If a vacuum lifter's pump stops, a light plastic flap drops and keeps the vacuum in the lift tube, so that the load sinks slowly. The flap needs something to shut on, and the perforated metal plate beneath it must also be sealed to the cuff above.

From the common axis:
- flap: 47 mm across, with a bead 1 mm wide round its rim, guided to within 0.3 mm of the axis in a room of 60 mm diameter;
- plate: 100 mm across, with six air holes of 11 mm on a 14 mm radius;
- six M4 screws on a 41 mm radius clamp plate to cuff, the first at 15 degrees, the air holes' first at 0;
- a countersunk screw in the plate's middle, head 9 mm across, must not leak;
- up to 600 mbar across the shut flap, with some dust in the air.

Yearly need: 60.

Two seals lie in the same plane here, one under the flap and one between plate and cuff, so a single rubber disc does both. NBR is soft enough for the bead to bed in. At 600 mbar the flap is pressed on with about 0.06 x 1,660 mm² = 100 N.

The disc is 100 mm across, like the plate, and 1.5 mm thick. From 60 mm diameter outward it is clamped as a gasket, which also keeps the loose middle from shifting. The six 11 mm air holes match the plate's and end at 39 mm diameter. The bead starts at 45 mm, so 3 mm of whole rubber lie inside it. The centre is left closed and covers the screw's head. It lies there too loosely to seal, but the screw stands inside the bead, beside the open air holes: with the flap shut, the tube's vacuum is at both its ends, and no air can leak in past it.

It is cut from sheet, with six 4.5 mm holes for the screws; no mould is needed.

The part in FreeCAD (millimetres):

```python
"""Check seat. The flap's soft seat, and the gasket between plate and cuff."""

import math
import FreeCAD as App
import Part
from FreeCAD import Vector

CLEAR = {3: 3.4, 4: 4.5, 5: 5.5, 6: 6.6, 8: 9, 10: 11, 16: 18}  # ISO 273


def polar(radius, angle):
    return radius * math.cos(math.radians(angle)), radius * math.sin(math.radians(angle))


CHECK_D = 100
CHECK_SCREW_R = 41
CHECK_HOLE = 11
CHECK_HOLE_R = 14
CHECK_SEAT_T = 1.5
CHECK_SCREWS = [polar(CHECK_SCREW_R, 60 * k + 15) for k in range(6)]
thickness = CHECK_SEAT_T

plate = Part.makeCylinder(CHECK_D / 2, thickness)
holes = []
for k in range(6):
    x, y = polar(CHECK_HOLE_R, 60 * k)
    holes.append(Part.makeCylinder(CHECK_HOLE / 2, thickness + 2, Vector(x, y, -1)))
for x, y in CHECK_SCREWS:
    holes.append(Part.makeCylinder(CLEAR[4] / 2, thickness + 2, Vector(x, y, -1)))
plate = plate.cut(holes)

result = plate
Part.show(result)
```
